- A cylindrical lithium cell lies in an open holder under a circuit board. This part keeps it down in its bay when the robot car is tipped over or knocked.
- Datum: the top line of the cell, at the middle of the holder's length. The cell's own middle lies 1.8 from there, toward the solder joints.
- Cell: 18.4 diameter, 68 long, 45 g.
- Board: its flat underside runs 1.95 above the cell's top line. The nearest solder joints begin 30 along the cell from the datum.
- The board is lifted off to change the cell, and the part must come away with it.
- It must not load the board hard or damage the cell's sleeve.
- Needed: 3,000 a year.

The gap is 1.95 and the cell weighs only 45 g, so a soft spring is enough. Foam gives one without any metal near the cell. I take 3 mm foam, which the cell squeezes by 35% at its top line: firm contact, with some travel left for tolerances.

The cell is round, so the foam touches it only where the gap is under 3. That is 4.3 to each side of the top line, and a width of 12 covers it with a little over. A length of 50 bears on most of the cell and ends 5 short of the solder joints.

Self-adhesive backing holds the pad to the board, so it lifts off with it. The blank is a rectangle with 1.5 corners, cut with a steel-rule die.

CAD program (CadQuery, mm):

```python
"""Cell pad, drawn unsqueezed. x runs along the cell; z = 0 is the face toward the cell, 1.05 below the datum, and z = 3 is the face that sticks to the board."""

import cadquery as cq

CELL_PAD = (50, 12, 3)  # foam under the controller, squeezed by a third, holds the cell down in its bay
PAD_R = 1.5


def pad(length, width, thickness):
    return (
        cq.Workplane("XY")
        .rect(length, width)
        .extrude(thickness)
        .edges("|Z")
        .fillet(PAD_R)
    )


result = pad(*CELL_PAD)
```
